Design the filler cap for a coolant tank that must breathe but not spill.

Let the neck's rim be z = 0. The neck is 38 mm in diameter, with a bottle thread of 4.23 mm pitch over its top 14 mm. It stands in a trough whose floor is at z -29 and whose sides are at least 42 mm from the neck's axis. Toward the front the floor climbs, from about 20 mm off the axis to z -17 at 40 mm. A bought venting disc, 38.5 mm in diameter and 1.5 mm thick, seals on the rim. It passes air but no water, and lets the air out through grooves in its back, so the air needs a way on from there. The disc should stay in the cap when it's taken off.

People open it with wet or gloved hands and want it off in a few turns. It meets water, glycol and cleaning wipes at 5 to 45 C. Plan for 3,000 a year.

Grip and thread length settle this cap. It is 45 mm across its lower edge and 26 mm high, tall enough for fingertips. Around it run 72 shallow rounded ribs, 0.25 mm high, which give hold without trapping dirt.

Inside, the thread is 12 mm long. At 4.23 mm pitch that is 12 / 4.23 = 2.8 turns, so the cap is free after about three. Below the thread, a plain skirt 10 mm long is opened to 38.8 mm and guides the cap onto the neck before the thread catches.

The top is 2.5 mm thick, with a 1.5 mm space under it for the disc. The disc is slightly wider than the 38 mm bore and snaps in behind the last turn. That also shuts the ends of its grooves: the disc is squeezed by 0.25 mm all round, so they end against the cap's wall, and under a solid top the tank couldn't breathe. A wider bore alone wouldn't free them, for the neck's rim flattens them too: the closed cap squeezes the disc from 1.5 to 1.05 mm, by 0.45 mm, and the grooves are only 0.3 mm deep. So the top has a 2 mm hole in the middle, where the grooves cross inside the rim and stay open. Air leaves straight up, water still stops at the disc, and the bore stays at 38 mm. The disc seals on the rim, so I add no second seal at the skirt.

PP takes the coolant and the wipes. It is injection moulded, with a core that unscrews from the thread.

The model, in build123d:

```python
"""Cap, with z = 0 on its lower edge, about 22.5 mm below the neck's rim when closed."""

from math import radians, sin, tan
from build123d import *

Z = Vector(0, 0, 1)
DRAFT = 1
NECK_D = 38
NECK_THREAD = 12
CAP_D, CAP_H, CAP_T, CAP_RIBS, RIB_H, LINER_T = 44.6, 26, 2.5, 72, 0.25, 1.5
CAP_SKIRT = CAP_H - CAP_T - LINER_T - NECK_THREAD
VENT_D = 2  # over the crossing of the disc's grooves


def cut(*solids):
    add(list(solids), mode=Mode.SUBTRACT)


def rod(at, way, d, length, draft=0):
    """A pin, boss or hole that narrows along its way by the draft."""
    plane = Plane(at, z_dir=way)
    if draft:
        return Solid.make_cone(d / 2, d / 2 - length * tan(radians(draft)), length, plane)
    return Solid.make_cylinder(d / 2, length, plane)


r = CAP_D / 2
with BuildPart() as p:
    with BuildSketch(Plane.XZ) as s:
        Polygon((0, 0), (r + 0.2, 0), (r + 0.15, 2), (r - 0.6, 2), (r - 0.9, CAP_H), (0, CAP_H), align=None)
        fillet(s.vertices().sort_by_distance((r, CAP_H))[0], 1.5)
    revolve()
    for z, middle in ((2, r - 0.2), (CAP_H - 2, r - 0.5)):  # rounded ribs
        wave = [Vector(middle + RIB_H / 2 * sin(radians(90 * k)), 0).rotate(Axis.Z, 90 * k / CAP_RIBS) for k in range(4 * CAP_RIBS + 1)]
        with BuildSketch(Plane.XY.offset(z)):
            make_face([Edge.make_three_point_arc(*wave[k:k + 3]) for k in range(0, 4 * CAP_RIBS, 2)])
    loft(ruled=True)
    cut(rod((0, 0, 0), Z, NECK_D, CAP_H - CAP_T), rod((0, 0, 0), Z, NECK_D + 0.8, CAP_SKIRT, DRAFT))
    cut(rod((0, 0, CAP_H - CAP_T - 1), Z, VENT_D, CAP_T + 2))

result = p.part
```
